- Takes torque from a floating prop shaft into a bevel pinion: 19 N m at worst, both ways, at 1,000 rpm.
- Datum: the pinion's end face, z toward the prop shaft.
- Pinion: shank 15 across, hexagon socket 10 across flats and 8 deep. A 4.5 hole runs on to a countersink 32 behind the face.
- A ball bearing on the shank ends 0.1 below the face and must not creep off. Its inner ring is 19 across; touch nothing outside that.
- A lip seal for a 21 shaft runs from z 1 to 5.
- Prop shaft: a 15 ball with a pressed 4 × 20 cross pin. Its centre floats from z 13 to 17 and its flat tip lies 7 before the centre. The cup must end the float.
- A rubber boot for 21 closes the joint against grit.
- Needed: 400 a year.

The pin slides and rocks under load, pressing with 19 / (2 × 0.0088) = 1.1 kN on each side. That calls for a hard surface, so I choose 16MnCr5: turned, milled, then case-hardened and ground on the cup.

One outside diameter, 21 mm, serves both seal and boot. The bore is 15.1 mm, and its floor at z 6 meets the ball's tip at the end of the float. Two slots, 4.1 mm wide, run from z 9 to the mouth. They start beyond the seal and 2 mm short of the pin's deepest place.

A hexagon, 9.95 mm across flats and 7.8 mm long, carries the torque. The M4 thread through it only takes a screw from the pinion's far side, which keeps the two together.

The foot is reduced to 18.5 mm for the first 0.6 mm. It covers the bearing's inner ring, so the ring can't creep off, and stays clear of the rest.

The part in CadQuery (millimetres):

```python
"""Pinion cup."""

import math
import cadquery as cq

HEX_PLAY = 0.05                                  # off the flats of a driving hexagon
LEAD = 0.5                                       # lead-in chamfer
GEAR_HEX = 10
GEAR_HEX_L = 8
CUP_D = 21
CUP_L = 26
CUP_FLOOR = 6
CUP_BORE = 15.1
CUP_SLOT = 4.1
CUP_SLOT_FROM = 9
PINION_CUP_HEX = (0.2 - GEAR_HEX_L, 0)

low, high = PINION_CUP_HEX
flats = GEAR_HEX - HEX_PLAY

profile = [
    (0, low),
    (11.6 / 2 - 0.8, low),
    (11.6 / 2, low + 0.8),
    (11.6 / 2, high),
    (18.5 / 2, 0),
    (18.5 / 2, 0.6),
    (CUP_D / 2 - LEAD, 0.6),
    (CUP_D / 2, 0.6 + LEAD),
    (CUP_D / 2, CUP_L - LEAD),
    (CUP_D / 2 - LEAD, CUP_L),
    (CUP_BORE / 2 + LEAD, CUP_L),
    (CUP_BORE / 2, CUP_L - LEAD),
    (CUP_BORE / 2, CUP_FLOOR),
    (0, CUP_FLOOR),
]
part = cq.Workplane("XZ").polyline(profile).close().revolve(360, (0, 0), (0, 1))

# driving hexagon
around_hexagon = (
    cq.Workplane("XY", origin=(0, 0, low))
    .circle(flats)
    .polygon(6, flats / math.cos(math.radians(30)))
    .extrude(high - low)
)
part = part.cut(around_hexagon)

# slot across the cup
slot = cq.Workplane("XY", origin=(0, 0, CUP_SLOT_FROM)).box(
    2 * CUP_D, CUP_SLOT, CUP_L + 1 - CUP_SLOT_FROM, centered=(True, True, False)
)
part = part.cut(slot)

# M4 hole through the floor, countersunk at the hexagon's end
part = part.faces("<Z").workplane(origin=(0, 0, low)).cskHole(4, 4.4, 90)

result = part
```
